Design the pivot on which one folding propeller blade swings. Heights are from the hub's top face.

The hub has an 8 mm pocket, 1.5 mm deep. A bridge plate lies above and ties this pivot to that of the opposite blade, which pulls equally hard the other way; its underside is at 10.15 mm, with the same pocket facing down. The blade's brass bush, bored 8 mm, sits from 2.65 to 9.15 mm, between washers and disc springs with 8.2 mm bores. An M4 screw runs down the pivot's axis from the bridge into the hub, and should carry none of the blade's pull.

That pull is 2.2 kN, straight outward, at 6,500 rpm. The blade must stay free to swing however hard the screw is tightened. Pesticide mist and rinse water reach the joint, and nobody will grease it. We need 3,200 a year.

To keep the screw out of the load, the pin itself has to bridge the gap, seated in both pockets. It is therefore 10.15 + 3 = 13.15 mm long. It bottoms in both, so tightening the screw squeezes the pin and not the blade.

I turn it from 303 stainless, which machines well and, passivated, suits the wet joint and the brass bush. The outside is 7.95 mm, 0.05 under the bush and the pockets. The bore is 4.2 mm, just enough for the screw, and leaves a wall of nearly 1.9 mm.

The blade sits nearer the bridge, which takes 1.26 kN of the pull, and the hub takes 0.94. The bending moment peaks at about 4.4 N m inside the bush; on a section modulus of 45 mm³ that is some 97 MPa, well below yield. Edges have 0.3 mm chamfers, small because each pocket offers only 1.5 mm of depth to bear on.

The part in FreeCAD (millimetres):

```python
"""Blade pin. The blade's screw clamps it between hub and bridge, and so carries none of the blade's pull.

z = 0 is the pin's lower end, 1.5 mm below the hub's top face.
"""

import FreeCAD as App
import Part
from FreeCAD import Vector

BLADE_PIN_D, BLADE_PIN_PLAY, BLADE_PIN_BORE, BLADE_PIN_SEAT, BLADE_PIN_EDGE = 8, 0.05, 4.2, 1.5, 0.3  # a hollow steel pin, let into hub and bridge
THRUST_WASHER_T = 1
DISCS = 3
DISC_H = 0.55
BLADE_ROOT_T = 6.5
PIVOT_GAP = DISCS * DISC_H + 2 * THRUST_WASHER_T + BLADE_ROOT_T  # from hub to bridge


def turned(profile):
    """Revolves points (radius, z) about Z."""
    points = [Vector(radius, 0, z) for radius, z in profile]
    face = Part.Face(Part.makePolygon(points + points[:1]))
    return face.revolve(Vector(0, 0, 0), Vector(0, 0, 1), 360)


BLADE_PIN_L = PIVOT_GAP + 2 * BLADE_PIN_SEAT

r, bore, edge = (BLADE_PIN_D - BLADE_PIN_PLAY) / 2, BLADE_PIN_BORE / 2, BLADE_PIN_EDGE
pin = turned([(bore, 0), (r - edge, 0), (r, edge), (r, BLADE_PIN_L - edge), (r - edge, BLADE_PIN_L), (bore, BLADE_PIN_L)])

result = pin
Part.show(result)
```
